The outer end of each motor housing on a spraying drone, a flat tube 46 x 30 mm with 6 mm corners and walls of 1.2 mm at the sides and 1.5 mm top and bottom, needs closing against spray: 1,600 a year. M3 screw ports sit at (±19, ±11) mm from the centre and leave 32.8 mm free between them, the screws' heads are 3 mm high, and a connector inside, about 10 mm across, comes within 1.5 mm of the tube's end. When the drone is folded it stands on six of these, about 27 N each and three times that when set down hard.

It is a lid and a foot at once. At 1,600 a year a small two-part mould pays, and PA6 with 30% glass takes knocks and screw pressure.

The floor is 3 mm thick. Round it runs a rim 3.5 mm high, so the ground meets the rim and not the 3 mm screw heads. The rim's wall is about 1.5 mm. The cap is 50 x 34 mm, 2 mm over the housing all round, so it covers the sawn edge.

A pilot of 31 x 26.8 mm reaches 2.5 mm into the tube between the ports and centres the cap in height, with 0.1 mm each side; across the width it has 0.9 mm each side, and the screws place the cap. It is a hollow ring, because a solid one would hit the connector.

Rim and pilot have 1 and 3 degrees of draft, and inside corners are rounded to 0.7 mm.

The part in CadQuery (millimetres):

```python
"""End cap."""

import cadquery as cq

CLEAR = {3: 3.4, 4: 4.5, 5: 5.5}  # ISO 273, medium
LEAD = 0.5  # radius on the edges of the rim's top
ROOT_ROUND = 0.7  # inside corners of mouldings
HOUSING_W, HOUSING_H, HOUSING_ROUND = 46, 30, 6
HOUSING_FLOOR = 1.5
PORT_Y = 19
PORT_Z = 11
PORTS = [(sy * PORT_Y, sz * PORT_Z) for sy in (1, -1) for sz in (1, -1)]
PILOT = (31, HOUSING_H - 2 * HOUSING_FLOOR - 0.2, 2.5)  # wide, high, long
PILOT_ROUND = 3
CAP_T, CAP_OVER, CAP_LIP, CAP_RIM = 3, 2, 1.6, 3.5  # the rim stands past the screws' heads, as a foot for the folded craft


def rounded(width, height, radius):
    return cq.Sketch().rect(width, height).vertices().fillet(radius)


dish = (
    cq.Workplane("XY", origin=(0, 0, CAP_T))
    .placeSketch(
        rounded(
            HOUSING_W + 2 * (CAP_OVER - CAP_LIP),
            HOUSING_H + 2 * (CAP_OVER - CAP_LIP),
            HOUSING_ROUND + CAP_OVER - CAP_LIP,
        )
    )
    .extrude(CAP_RIM, taper=-1)
    .faces("<Z")
    .edges()
    .fillet(ROOT_ROUND)
)

cap = (
    cq.Workplane("XY")
    .placeSketch(rounded(HOUSING_W + 2 * CAP_OVER, HOUSING_H + 2 * CAP_OVER, HOUSING_ROUND + CAP_OVER))
    .extrude(CAP_T + CAP_RIM, taper=1)
    .cut(dish)
    .faces(">Z")
    .edges()
    .fillet(LEAD)
)

pilot = (
    cq.Workplane("XY")
    .placeSketch(rounded(*PILOT[:2], PILOT_ROUND))
    .extrude(-PILOT[2], taper=3)
)

hollow = (
    cq.Workplane("XY")
    .placeSketch(rounded(PILOT[0] - 2 * CAP_LIP, PILOT[1] - 2 * CAP_LIP, PILOT_ROUND - CAP_LIP))
    .extrude(-PILOT[2], taper=-3)
    .faces(">Z")
    .edges()
    .fillet(ROOT_ROUND)
)

holes = cq.Workplane("XY").pushPoints(PORTS).circle(CLEAR[3] / 2).extrude(CAP_T)

result = cap.union(pilot).cut(hollow).cut(holes)
```
